- Damps the slosh of liquid propellant in an upright tank, at half its height.
- Tank: titanium grade 2, 514 mm bore, welded shut for good after this part is in.
- Four upright vanes pass its level, at 90° to each other. Each is 1 mm thick and stands 25 mm in from the wall. They are slid in from the rim, and this part holds them together.
- Liquid must be able to pass up and down through the middle.
- No particle, crevice filler or foreign metal may reach the propellant.
- Eight a year, and every gram flies.

Liquid that swings in a round tank moves most at the wall, so I put a flat ring there and leave the middle open. It is 49 mm wide and covers 34% of the tank's section; the opening is still 414 mm across.

The metal is titanium grade 2, like the tank, since it is welded in and stays wet. It is 1 mm sheet, as thick as the vanes, so that both sides of each weld melt alike. A laser cuts the whole outline, and there is nothing to bend.

Outside it measures 512 mm, 1 mm less than the bore all round. A welded shell of this size is easily a few tenths of a millimetre out of round, so with only 0.1 mm all round the ring could jam, or scrape off particles that stay in the tank. The vanes go into the shell with the ring, but their outer edges are drawn only 0.1 mm off the wall. They must be trimmed to clear the bore as measured on each shell, and cleaned, before they go in, and I ask that of their designer; a gap of a few tenths can still be welded. Four slots, 1.2 mm wide and 24.2 mm deep, take the vanes. They use only half of the width, which leaves an unbroken band of about 25 mm inside them to hold the ring together.

The part in build123d (millimetres):

```python
"""Slosh baffle."""

import math
from build123d import *

TANK_R = 260
TANK_WALL = 3
VANE = 1
VANES = 4
VANE_WIDE = 25
BAFFLE_WIDE = 49
BAFFLE_GAP = 1  # all round; a welded shell is easily a few tenths out of round
UP = (Align.CENTER, Align.CENTER, Align.MIN)
CUT = Mode.SUBTRACT


def sin(angle):
    return math.sin(math.radians(angle))


def cos(angle):
    return math.cos(math.radians(angle))


def outline(points, plane=Plane.XY):
    """A face through (x, y) corners; a third number rounds the corner, or chamfers it if negative."""
    spots, runs = [Vector(p[0], p[1]) for p in points], []
    for k, p in enumerate(points):
        here, size = spots[k], p[2] if len(p) > 2 else 0
        back, on = (spots[k - 1] - here).normalized(), (spots[(k + 1) % len(spots)] - here).normalized()
        half = back.get_angle(on) / 2
        reach = size * cos(half) / sin(half) if size > 0 else -size
        middle = here + (back + on).normalized() * (size / sin(half) - size) if size > 0 else None
        runs.append((here + back * reach, middle, here + on * reach))
    edges = []
    for (start, middle, end), following in zip(runs, runs[1:] + runs[:1]):
        if middle is not None:
            edges.append(Edge.make_three_point_arc(start, middle, end))
        elif (end - start).length > 1e-6:
            edges.append(Edge.make_line(start, end))
        if (following[0] - end).length > 1e-6:
            edges.append(Edge.make_line(end, following[0]))
    return Face(Wire(edges)).moved(Location(plane))


def spun(points, mode=Mode.ADD):
    """(radius, z) corners, turned about z."""
    revolve(outline(points, Plane.XZ), Axis.Z, mode=mode)


def annulus(bore, outside, start, end, edge=0.0):
    spun([(bore / 2, start, -edge), (outside / 2, start, -edge), (outside / 2, end, -edge), (bore / 2, end, -edge)])


VANE_R = TANK_R - TANK_WALL - 0.1  # the vanes' outer edges; the slots are set out from here
BAFFLE_R = TANK_R - TANK_WALL - BAFFLE_GAP

with BuildPart() as baffle:
    annulus(2 * (BAFFLE_R - BAFFLE_WIDE), 2 * BAFFLE_R, 0, VANE)
    with PolarLocations(VANE_R, VANES):
        Box(2 * VANE_WIDE + 0.2, VANE + 0.2, VANE, align=UP, mode=CUT)

result = baffle.part
```
